A robot carriage draws its cables behind it in a plastic energy chain, which lays itself down on the floor beside the track. Something must keep the chain in line there.

- Chain links: 82 mm wide, 64 mm high.
- The chain's fixed end has two steel cheeks, 96 mm over their outsides. Each takes two M6 screws from the side, 20 mm above the floor, 30 and 80 mm from the start of the run.
- 2,700 mm of floor is to be covered, in like pieces no longer than 2.2 m.
- Concrete floor; flat-headed anchors for 11 mm holes.
- The carriage's drive passes over the chain 145 mm above the floor.
- Side load: only the chain's sway, a few tens of newtons.
- Dust and damp. 500 tracks a year.

A light guide with open ends can be a folded channel. I cut it by laser from 2 mm mild steel, fold up both sides and paint it. Three pieces of 900 mm make up the run.

The inside is 96 mm wide, so the fixed end's cheeks fit between the sides and are screwed through them. The 82 mm links then have 7 mm on each side, enough to lie down freely. The sides stand 70 mm high. A link on the 2 mm floor reaches 66 mm, so it cannot ride over the edge, and the drive still passes 75 mm above.

Two 11 mm holes on the centre line take the floor anchors. All three pieces have the side holes for the fixed end, though only the first uses them. One part number is worth eight spare holes.

The part in build123d (millimetres):

```python
"""Guide trough. It lies along y, its underside on the floor at z = 0. The origin is at the middle of its length: the first piece starts the run at y = -450."""

import math
from dataclasses import dataclass, replace
from build123d import *

CUT = Mode.SUBTRACT
ASIDE = Mode.PRIVATE
PITCH = {3: 0.5, 4: 0.7, 5: 0.8, 6: 1, 8: 1.25, 10: 1.5, 12: 1.75, 16: 2, 20: 2.5, 24: 3}
CLEARANCE = {3: 3.4, 4: 4.5, 5: 5.5, 6: 6.6, 8: 9, 10: 11, 12: 13.5, 16: 17.5, 24: 25}
HEAD = {3: 5.5, 4: 7, 5: 8.5, 6: 10, 8: 13, 10: 16, 12: 18, 16: 24, 24: 36}  # ISO 4762
CENTRE = (0, 0)


def spot(way, at, level):
    """The point that lies at a level along an axis; at gives the two other coordinates in their order."""
    point = list(at)
    point.insert("XYZ".index(way[-1]), level)
    return Vector(*point)


def sense(way):
    return -1 if way[0] == "-" else 1


def heading(way):
    return spot(way, CENTRE, sense(way))


def grid(us, vs):
    return [(u, v) for u in us for v in vs]


@dataclass(frozen=True)
class Holes:
    """Like holes that start at a level, on a face that looks toward way."""

    way: str
    at: list
    level: float
    kind: str  # tap, clear, drill or ream
    size: float
    depth: float
    through: bool = False
    sink: float = 0  # height of the counterbore above the level
    sink_d: float = 0
    fine: float = 0  # pitch, if not coarse

    @property
    def pitch(self):
        return self.fine or PITCH[self.size]

    @property
    def d(self):
        return CLEARANCE[self.size] if self.kind == "clear" else self.size

    @property
    def drill_d(self):
        return round(self.d - (self.pitch if self.kind == "tap" else 0.2 if self.kind == "ream" else 0), 2)

    @property
    def drill_depth(self):
        return self.depth + (0 if self.through else 2.5 * self.pitch if self.kind == "tap" else 0.6 if self.kind == "ream" else 0)

    @property
    def counterbore(self):
        return self.sink_d or math.ceil(HEAD[self.size]) + 2

    def passing(self, level, depth, sink=0):
        """The clearance holes of the piece that is screwed down on these threads."""
        return replace(self, kind="clear", level=level, depth=depth, through=True, sink=sink, sink_d=0)


def corners(points):
    """An outline through corners (u, v) or (u, v, radius): for each, where its arc starts, passes and ends."""
    path = []
    for before, here, after in zip(points[-1:] + points[:-1], points, points[1:] + points[:1]):
        p = complex(*here[:2])
        if len(here) == 2:
            path.append((p, None, p))
            continue
        a, b = ((q - p) / abs(q - p) for q in (complex(*before[:2]), complex(*after[:2])))
        half = math.acos((a * b.conjugate()).real) / 2
        leg = here[2] / math.tan(half)
        path.append((p + a * leg, p + (a + b) / abs(a + b) * here[2] * (1 / math.sin(half) - 1), p + b * leg))
    return path


def sketch(axis, path, level):
    point = lambda p: spot(axis, (p.real, p.imag), level)
    lines = []
    for (start, middle, end), (following, _, _) in zip(path, path[1:] + path[:1]):
        if middle is not None:
            lines.append(Edge.make_three_point_arc(point(start), point(middle), point(end)))
        if abs(following - end) > 1e-6:
            lines.append(Edge.make_line(point(end), point(following)))
    return Face(Wire(lines))


def pad(axis, path, start, end, mode=Mode.ADD, draft=0, edge=0, foot=0):
    """Extrudes an outline from one level to another; edge and foot round its far and near rim."""
    face, run = sketch(axis, path, start), spot(axis, CENTRE, end - start)
    if face.normal_at().dot(run) < 0:
        face = sketch(axis, [arc[::-1] for arc in path[::-1]], start)
    solid = Solid.extrude_taper(face, run, draft) if draft else Solid.extrude(face, run)
    for radius, side in ((edge, -1), (foot, 0)):
        if radius:
            solid = solid.fillet(radius, solid.edges().group_by(Axis((0, 0, 0), run))[side])
    if mode != ASIDE:
        add(solid, mode=mode)
    return solid


def spun(axis, profile, at=(CENTRE,), mode=Mode.ADD):
    """Revolves a profile of (radius, level) or (radius, level, fillet) about an axis, at each place."""
    solid = Solid.revolve(sketch("Y", corners(profile), 0), 360, Axis.Z)
    solids = [solid.moved(Plane(spot(axis, place, 0), z_dir=heading(axis)).location) for place in at]
    if mode != ASIDE:
        add(solids, mode=mode)
    return solids[0]


def drill(*patterns):
    for h in patterns:
        r, core = h.d / 2, h.drill_d / 2
        profile = [(0, h.sink), (h.counterbore / 2, h.sink), (h.counterbore / 2, 0), (r, 0)] if h.sink else [(0, 1), (r, 1)]
        if h.through:
            profile += [(r, -h.depth - 1), (0, -h.depth - 1)]
        else:
            profile += [*{"tap": [(r, -h.depth), (core, -h.depth)], "ream": [(r, -h.drill_depth)]}.get(h.kind, []), (core, -h.drill_depth), (0, -h.drill_depth - 0.6 * core)]
        spun(h.way[-1], [(radius, h.level + sense(h.way) * z) for radius, z in profile], h.at, CUT)


LINK_OUTSIDE = (82, 64)
CHAIN_END = (96, 80)  # width and length of the end brackets
TROUGH = 2
TROUGH_LENGTH = 900
TROUGH_HALF = CHAIN_END[0] / 2 + TROUGH
TROUGH_TOP = 70
TROUGH_BEND = 3
TROUGH_HOLES = Holes("+Z", grid([0], (-TROUGH_LENGTH / 4, TROUGH_LENGTH / 4)), TROUGH, "clear", 10, TROUGH, True)  # for flat-headed floor anchors
CHAIN_CHEEK = (CHAIN_END[0] - LINK_OUTSIDE[0] - 1) / 2
CHAIN_SIDE_THREADS = [Holes(way, grid((30 - TROUGH_LENGTH / 2, 80 - TROUGH_LENGTH / 2), [20]), sense(way) * CHAIN_END[0] / 2, "tap", 6, CHAIN_CHEEK, True) for way in ("+X", "-X")]

inner = TROUGH_HALF - TROUGH
half = [(TROUGH_HALF, 0, TROUGH_BEND + TROUGH), (TROUGH_HALF, TROUGH_TOP), (inner, TROUGH_TOP), (inner, TROUGH, TROUGH_BEND)]
with BuildPart() as trough:
    pad("Y", corners(half + [(-x, *rest) for x, *rest in half[::-1]]), -TROUGH_LENGTH / 2, TROUGH_LENGTH / 2)
    drill(TROUGH_HOLES, *(threads.passing(sense(threads.way) * TROUGH_HALF, TROUGH) for threads in CHAIN_SIDE_THREADS))

result = trough.part
```
